Chassis of a 33 g toy quadcopter. Datum: centre of its top joint; x left, y tailward, z up; floor z −14.

- Motors: 6 mm diameter, 17 long, at (±25, ±25), lower ends z −8.8; up to 0.12 N lift each. Leads run inward.
- Recorder board: 18×23, centre y 8.5, underside z −6.4, screws (±5.4, 0.4).
- Flight board: 20×36, centre y 2, underside z −2.6, screws (±7.4, −5.5).
- Battery tray: rests at z 0.
- Upper shell: 1.4 mm screws (±14.5, ±13.1), spigots 3×0.8.
- Tail, y 21.75: card 11×1, z −4.7; lamps 2.1 diameter, x ±7.7, z −1.8; hatch catch eye 3.4 wide, lower edge z −1.5.
- Switch knob: 1.5 square, travel 2, y 17.2, underneath.
- Guards: eye 1.4 thick, slot 1.4×3.5, centred 5.8 from each motor axis, 17° off x; removable by fingernail.
- Nose: hooks behind a 1 mm rim, y −18.6.
- Belly band: y −18.6 to −7.4, pegs (±4.5, −13).

200,000 yearly.

One moulding carries everything, so the boards, motors and feet are located from one piece. ABS gives tough 0.95 mm belly and arm walls at low cost.

Three stepped cross ribs hold the recorder, flight board and tray at their three heights. Each motor slides into a pod where four crush ribs, 5.91 mm across, grip the 6 mm can. A ledge under its end cap stops a blow on the shaft from driving it out.

The pod runs on down as the foot. The foot's four windows open downward, so the mould's cavity forms them without slides. A groove beside each can takes the leads into the hollow arm.

A springy hook on each pod, 0.7 mm thick, rises through the guard's eye and laps it by 0.38 mm. A nail pressed inward frees it. The card slot, lamp holes and catch barb all face the tail, so one slide makes them all.

CAD program (CadQuery, mm):

```python
"""Lower shell."""

import math
import cadquery as cq

PITCH = 50
PARTING_Z = 14
CORNERS = ((1, -1), (-1, -1), (-1, 1), (1, 1))  # front left, front right, rear right, rear left
MOTOR_AT = [(sx * PITCH / 2, sy * PITCH / 2) for sx, sy in CORNERS]
MOTOR_R = PITCH / math.sqrt(2)
WALL = 1.0
THIN_WALL = 0.95  # arms, belly and under the belly band
DOOR_WALL = 1.1  # thickness of the hatch's catch
DRAFT, RIB_DRAFT = 1.0, 0.6
PLAY = 0.12  # on each side of mouldings that go into each other
CAN_PRESS = 0.09
OVERRUN = 0.4  # lofts run on past the parting plane and are cut there
BARREL = ((-20, 12.2, 10.8, 10.4, 2.4), (-2, 12.8, 12.5, 11.3, 2.7), (24, 13.6, 12.9, 11.3, 3.1))
SHELL_FRONT = -18.6
SHELL_REAR = 21.75
TAIL_R = 2.0
FLANGE = 2.3  # depth of the rim that holds the nose
BAND_END = -7.4
BAND_SEAT = 0.5
BAND_PEGS = ((4.5, -13), (-4.5, -13))
PEG_D = 1.6
BELLY_WINDOW = (5.4, 6.6)
REAR_BAND_END = 23
CATCH_EYE = (3.4, 1.8)
CATCH_Z, CATCH_BARB, CATCH_PLAY = -1.5, 0.65, 0.2
ARM = ((14, 4.05, 4.6, 3.9), (33.5, 2.9, 2.4, 3.7))
ARM_FULL = 3.2
POD_D = 9.3
FOOT = ((4.5, -7.5), (3.6, -11.6), (1.1, -PARTING_Z))
FOOT_RIB, WINDOW_TOP = 2.2, -5.5
RING_D = 8.2
LEAD_GROOVE_W, LEAD_GROOVE_R, LEAD_ANGLE = 1.4, 3.9, 225
KEY_R, KEY_T, KEY_W, KEY_H, KEY_LUG = 5.7, 0.7, 3.3, 2.4, 3.2
KEY_ROOT, KEY_BARB = -2.4, 0.5
MOTOR_D = 6
END_CAP_L = 1.5
MOTOR_SEAT = -8.8
CRUSH_W, CRUSH_L = 0.4, 2.8
POD_RELIEF = 0.65  # the bore is wider above the ribs, for an even wall
EYE_ANGLE = 17
EYE_H = 1.4
PILOT_D, PILOT_DEPTH, DEEP_PILOT, HEAD_ROOM = 1.1, 3.7, 5.8, 3.2
BOSS_D, CUP_D = 3.3, 5.2
ARM_SCREW_ALONG, ARM_SCREW_ASIDE = 19.5, 1.0
SPIGOT_D, SPIGOT_L, ARM_SCREW_Z = 3.0, 0.8, -1.8
BOARD_T = 0.8
BOARD_HOLE = 1.6
FLIGHT_SIZE = (20, 36)
FLIGHT_SCREWS = ((7.4, -5.5), (-7.4, -5.5))
RECORDER_SIZE = (18, 23)
RECORDER_Z = -6.4
RECORDER_SCREWS = ((5.4, 0.4), (-5.4, 0.4))
FRAME_Y = (FLIGHT_SCREWS[0][1], 4.5, 17.7)
CARD = (11, 15, 0.8)
CARD_LIFT = 0.4
LINK_STACK = 3
SWITCH, SWITCH_Y, SWITCH_TRAVEL = (9, 3.6, 3.5), 17.2, 2  # C&K JS202011JCQN
KNOB_W = 1.5
KNOB_H = 2
LAMP_X = (7.7, -7.7)
LAMP_Z = -1.8
LAMP_D = 2.2
RECORDER_TOP = RECORDER_Z + BOARD_T
FLIGHT_Z = RECORDER_TOP + LINK_STACK
ARM_SCREWS = [(sx * (ARM_SCREW_ALONG + ARM_SCREW_ASIDE) / math.sqrt(2), sy * (ARM_SCREW_ALONG - ARM_SCREW_ASIDE) / math.sqrt(2)) for sx, sy in CORNERS]


def slope(degrees):
    return math.tan(math.radians(degrees))


def heading(corner, angle):
    """A direction of the rear left corner, carried over to another corner."""
    return math.degrees(math.atan2(corner[1] * math.sin(math.radians(angle)), corner[0] * math.cos(math.radians(angle))))


def at(points):
    return [cq.Location((x, y, 0)) for x, y in points]


def pod_places(angle):
    """The four motor axes, each turned so that x points along that direction."""
    return [cq.Location((x, y, 0), (0, 0, 1), heading(corner, angle)) for (x, y), corner in zip(MOTOR_AT, CORNERS)]


def placed(part, places):
    """Copies of a part, one at each place."""
    return cq.Workplane(obj=cq.Compound.makeCompound([part.val().moved(place) for place in places]))


BOW_STEPS = 8  # points on each half of a bow


def bow(half, height, fullness, start=0.0, draft=0.0):
    """Points along half a section, and its end tangents; fullness 2 is an ellipse, 3 is squarer."""
    k = (8 * 2 ** (-1 / fullness) - 4) / 3
    poles = [(half, start), (half - abs(k * height) * slope(draft), k * height), (k * half, height), (0, height)]
    right = []
    for i in range(BOW_STEPS + 1):
        u = i / BOW_STEPS
        weights = ((1 - u) ** 3, 3 * u * (1 - u) ** 2, 3 * u**2 * (1 - u), u**3)
        right.append(tuple(sum(w * p[axis] for w, p in zip(weights, poles)) for axis in (0, 1)))
    dx, dz = (6 * (b - a) for a, b in zip(poles[0], poles[1]))
    return right + [(-x, z) for x, z in reversed(right[:-1])], [(dx, dz), (dx, -dz)]


def arch(plane, origin, half, depth, fullness):
    """The lower half of a section on a plane, closed just past the parting."""
    points, tangents = bow(half, -depth, fullness, OVERRUN, DRAFT)
    knots = [i / (2 * BOW_STEPS) for i in range(2 * BOW_STEPS + 1)]
    return cq.Workplane(plane, origin=origin).spline(points, tangents=tangents, parameters=knots, scale=False).close().val()


def prism(plane, points, width):
    """A polygon on a plane, drawn out equally to both sides."""
    return cq.Workplane(plane).polyline(points).close().extrude(width / 2, both=True)


def slab(y0, y1, start=0.0, draft=RIB_DRAFT):
    """What lies between two cross planes below the parting, with draft."""
    far = 16
    lean = far * slope(draft)
    return prism("YZ", [(y0, -start), (y1, -start), (y1 - lean, -far), (y0 + lean, -far)], 40)


def hull(inset):
    """The barrel below the parting, so far inside its skin."""
    sections = [arch("XZ", (0, y, 0), half - inset, belly - inset, full) for y, half, _, belly, full in BARREL]
    return cq.Workplane(obj=cq.Solid.makeLoft(sections))


def barrel(inset, y0, y1, start=0.0, tail=0.0):
    """A length of the barrel; tail rounds its rear edge."""
    part = hull(inset).intersect(slab(y0, y1, start))
    if tail:
        part = part.faces(">Y").edges("not %LINE").fillet(tail)
    return part


def room(inset, y0, y1, tail=0.0):
    """A length of the barrel that is open at the parting."""
    return barrel(inset, y0, y1, -OVERRUN / 2, tail)


def arm(inset, end=ARM[1][0]):
    """The lower half of an arm along x, so far inside its skin."""
    root, tip = ARM
    rows = [[a + (b - a) * (x - root[0]) / (tip[0] - root[0]) for a, b in zip(root, tip)] for x in (root[0] - 2, end)]
    sections = [arch("YZ", (x - k * inset, 0, 0), half - inset, deep - inset, ARM_FULL) for k, (x, half, _, deep) in zip((1, 0), rows)]
    return cq.Workplane(obj=cq.Solid.makeLoft(sections, True))


def arms(inset, end=ARM[1][0]):
    return placed(arm(inset, end), [cq.Location((0, 0, 0), (0, 0, 1), heading(corner, 45)) for corner in CORNERS])


def turned(points):
    """A profile of radii and heights, revolved about z."""
    return cq.Workplane("XZ").polyline(points).close().revolve(360, (0, 0, 0), (0, 1, 0))


def post(d, z0, z1, draft=RIB_DRAFT):
    """A round post or core pin, d across at z0, that tapers toward z1."""
    return turned([(0, z0), (d / 2, z0), (d / 2 - abs(z1 - z0) * slope(draft), z1), (0, z1)])


def pilot(z, depth):
    """A drafted hole for a tapping screw, from z up (+) or down (-), with a lead-in."""
    way, r = math.copysign(1, depth), PILOT_D / 2 + 0.03
    return turned([(0, z - way), (r + 0.12, z - way), (r + 0.12, z), (r, z + way * 0.2), (r - abs(depth) * slope(DRAFT), z + depth), (0, z + depth)])


def rounded(plane, origin, width, height, radius, depth):
    """A rectangle with round corners, drawn out from a plane."""
    outline = cq.Sketch().rect(width, height).vertices().fillet(radius)
    return cq.Workplane(plane, origin=origin).placeSketch(outline).extrude(depth)


def shell_room():
    """The hollow of the shell: barrel, band seat, nose opening and arms."""
    return (
        room(THIN_WALL, BAND_END + WALL, SHELL_REAR - WALL, TAIL_R - WALL)
        .union(room(BAND_SEAT + THIN_WALL, SHELL_FRONT + WALL, BAND_END + 2 * WALL))
        .union(room(FLANGE, SHELL_FRONT - WALL, SHELL_FRONT + 2 * WALL))
        .union(arms(THIN_WALL, MOTOR_R - RING_D / 2))
    )


def frame(y):
    """A stepped cross rib on both sides, on which the recorder, the flight board and the tray rest."""
    boss_x, boss_y = FLIGHT_SCREWS[0]
    ledge = boss_x + BOSS_D / 3 if y == boss_y else RECORDER_SIZE[0] / 2 + 0.15  # the front rib runs into the flight board's boss
    steps = ((RECORDER_SIZE[0] / 2 - 1, RECORDER_Z), (ledge, FLIGHT_Z), (FLIGHT_SIZE[0] / 2 + 0.15, 0))
    outline, below = [], -13
    for x, z in steps:
        outline += [(x - 0.05, below), (x + 0.03, z)]
        below = z
    outline += [(13, 0), (13, -13)]
    left, right = [prism("XZ", [(sx * x, z) for x, z in outline], 3).translate((0, y, 0)) for sx in (1, -1)]
    return left.union(right).intersect(prism("YZ", [(y - 0.4, 1), (y + 0.4, 1), (y + 0.55, -13), (y - 0.55, -13)], 40))


def pod():
    return (
        cq.Workplane("XZ")
        .moveTo(*FOOT[-1])
        .lineTo(0, -PARTING_Z)
        .lineTo(0, 0)
        .lineTo(POD_D / 2, 0)
        .lineTo(*FOOT[0])
        .threePointArc(FOOT[1], FOOT[2])
        .close()
        .revolve(360, (0, 0, 0), (0, 1, 0))
    )


QUARTERS = [cq.Location((0, 0, 0), (0, 0, 1), angle) for angle in (0, 90, 180, 270)]


def pod_bore():
    """The bore with four crush ribs for the can, the seat for its end cap, and the hollow of the foot"""
    r, rib, top = MOTOR_D / 2, (MOTOR_D - CAN_PRESS) / 2, MOTOR_SEAT + END_CAP_L + CRUSH_L
    # straight where it grips, with a ramp above
    crush = prism("XZ", [(r + 1, top + 1.5), (r + POD_RELIEF, top + 1.5), (rib, top), (rib, top - CRUSH_L), (rib - 0.03, MOTOR_SEAT), (r + 1, MOTOR_SEAT)], 1).intersect(
        prism("YZ", [(-CRUSH_W / 2, top + 2), (CRUSH_W / 2, top + 2), (CRUSH_W / 2 + 0.12, MOTOR_SEAT - 1), (-CRUSH_W / 2 - 0.12, MOTOR_SEAT - 1)], 10)
    )
    bore = turned([(0, 1), (r + POD_RELIEF, 1), (r + POD_RELIEF - 0.12, top + 0.3), (r + 0.1, WINDOW_TOP + 0.3), (r + 0.05, MOTOR_SEAT), (r - 1.05, MOTOR_SEAT), (r - 1.15, -11.6), (0.8, -12.9), (0, -12.9)])
    return bore.cut(placed(crush, QUARTERS))


def foot_windows():
    """Four windows between the ribs of a foot, open downward."""
    rib = FOOT_RIB / 2
    wide = 5 + 2 * 9 * slope(DRAFT)
    window = (
        cq.Workplane("XY", origin=(rib + 2.5, rib + 2.5, WINDOW_TOP))
        .rect(5, 5)
        .workplane(offset=-9)
        .rect(wide, wide)
        .loft()
        .faces(">Z")
        .edges("<X or <Y")
        .fillet(0.8)
        .cut(turned([(0, 0), (MOTOR_D / 2 - 0.08, 0), (MOTOR_D / 2 - 0.08, MOTOR_SEAT + 0.2), (MOTOR_D / 2 - 0.16, -15), (0, -15)]))
    )
    return placed(window, QUARTERS)


def key_sides():
    """What lies between the drafted sides of a pod's hook."""
    half = KEY_W / 2
    return prism("YZ", [(half, 4), (half, 0), (half - 0.1, -4), (0.1 - half, -4), (-half, 0), (-half, 4)], 20)


def guard_key():
    """The springy hook that rises from a pod through its guard's eye, and snaps over it."""
    out, ledge = KEY_R + KEY_T, EYE_H + 0.05
    outline = [(4, KEY_ROOT), (KEY_R - 0.35, KEY_ROOT), (KEY_R - 0.05, KEY_ROOT + 0.3), (KEY_R, KEY_H), (out - 0.1, KEY_H), (out + KEY_BARB, ledge + 0.2), (out + KEY_BARB, ledge), (out, ledge), (out - 0.04, KEY_ROOT - 0.2), (KEY_R - 0.1, -KEY_LUG), (4, -KEY_LUG)]
    return prism("XZ", outline, 2 * KEY_W).intersect(key_sides())


def lamp_windows():
    """Two holes in the rear wall, which face the pilot"""
    window = post(LAMP_D + 0.03, 0, -WALL - 0.8).rotate((0, 0, 0), (1, 0, 0), -90)
    return placed(window, [cq.Location((x, SHELL_REAR + 0.5, LAMP_Z)) for x in LAMP_X])


def card_slot():
    """The way for the memory card through the rear wall"""
    y, z = SHELL_REAR + 1, RECORDER_TOP + CARD_LIFT + CARD[2] / 2
    slot = rounded("XZ", (0, y, z), CARD[0] + 0.8, CARD[2] + 0.6, 0.3, WALL + 1.4)
    notch = rounded("XZ", (0, y, z + CARD[2]), CARD[0] / 2, 1.6, 0.5, WALL + 1.4)  # notch for a fingernail
    return slot.union(notch)


def lead_groove():
    """The motor's leads rise beside the can and turn into the arm, toward +x."""
    r = LEAD_GROOVE_R
    low, half = WINDOW_TOP - 0.5, LEAD_GROOVE_W / 2
    return prism("XZ", [(2, low), (r - 0.05, low), (r, -3.1), (r + 0.8, -2.5), (r + 0.85, 1), (2, 1)], 3).intersect(
        prism("YZ", [(-half, low - 1), (half, low - 1), (half + 0.1, 2), (-half - 0.1, 2)], 12)
    )


hollow = shell_room()
for y in FRAME_Y:
    hollow = hollow.cut(frame(y))
hollow = (
    hollow.cut(placed(post(CUP_D - 0.3, 1, -9, -DRAFT), at(ARM_SCREWS)))
    .cut(placed(post(BOSS_D, FLIGHT_Z, -13, -DRAFT), at(FLIGHT_SCREWS)))
    .cut(placed(post(BOSS_D, RECORDER_Z, -13, -DRAFT), at(RECORDER_SCREWS)))
)

barb, under = REAR_BAND_END - DOOR_WALL + CATCH_BARB, CATCH_Z + CATCH_PLAY
shell = (
    barrel(0, BAND_END, SHELL_REAR, tail=TAIL_R)
    .union(barrel(BAND_SEAT, SHELL_FRONT, BAND_END + WALL / 2))
    .union(arms(0))
    .cut(cq.Workplane("XY").box(100, 100, 10, centered=(True, True, False)))
    .union(placed(pod(), at(MOTOR_AT)))
    .union(placed(guard_key(), pod_places(EYE_ANGLE)))
    .cut(hollow)
    .cut(placed(pod_bore(), at(MOTOR_AT)))
    .cut(placed(foot_windows(), at(MOTOR_AT)))
    .cut(placed(lead_groove(), pod_places(LEAD_ANGLE)))
)

# spigot seat, screw hole and counterbore
arm_screw = turned([(0, 1), (SPIGOT_D / 2 + PLAY + 0.14, 1), (SPIGOT_D / 2, -SPIGOT_L), (BOARD_HOLE / 2, -SPIGOT_L), (BOARD_HOLE / 2, ARM_SCREW_Z), (HEAD_ROOM / 2, ARM_SCREW_Z), (HEAD_ROOM / 2 + 0.1, -9), (0, -9)])
shell = (
    shell.cut(placed(arm_screw, at(ARM_SCREWS)))
    .cut(placed(pilot(FLIGHT_Z, -DEEP_PILOT), at(FLIGHT_SCREWS)))
    .cut(placed(pilot(RECORDER_Z, -PILOT_DEPTH), at(RECORDER_SCREWS)))
    .cut(placed(post(PEG_D, -7, -14, 0), at(BAND_PEGS)))
    # under the band the belly needs no second skin
    .cut(rounded("XY", (0, BAND_PEGS[0][1], RECORDER_Z), *BELLY_WINDOW, 1, -5))
    # slot for the switch's knob
    .cut(rounded("XY", (0, SWITCH_Y, RECORDER_Z - SWITCH[2]), KNOB_W + SWITCH_TRAVEL + 0.8, KNOB_W + 0.8, 0.4, -KNOB_H))
    .cut(card_slot())
    .cut(lamp_windows())
    # barb for the catch
    .union(prism("YZ", [(SHELL_REAR - 0.4, under), (barb, under), (barb, under + 0.3), (SHELL_REAR - 0.1, under + 1.1), (SHELL_REAR - 0.4, under + 1.1)], CATCH_EYE[0] - 0.6))
)

result = shell
```
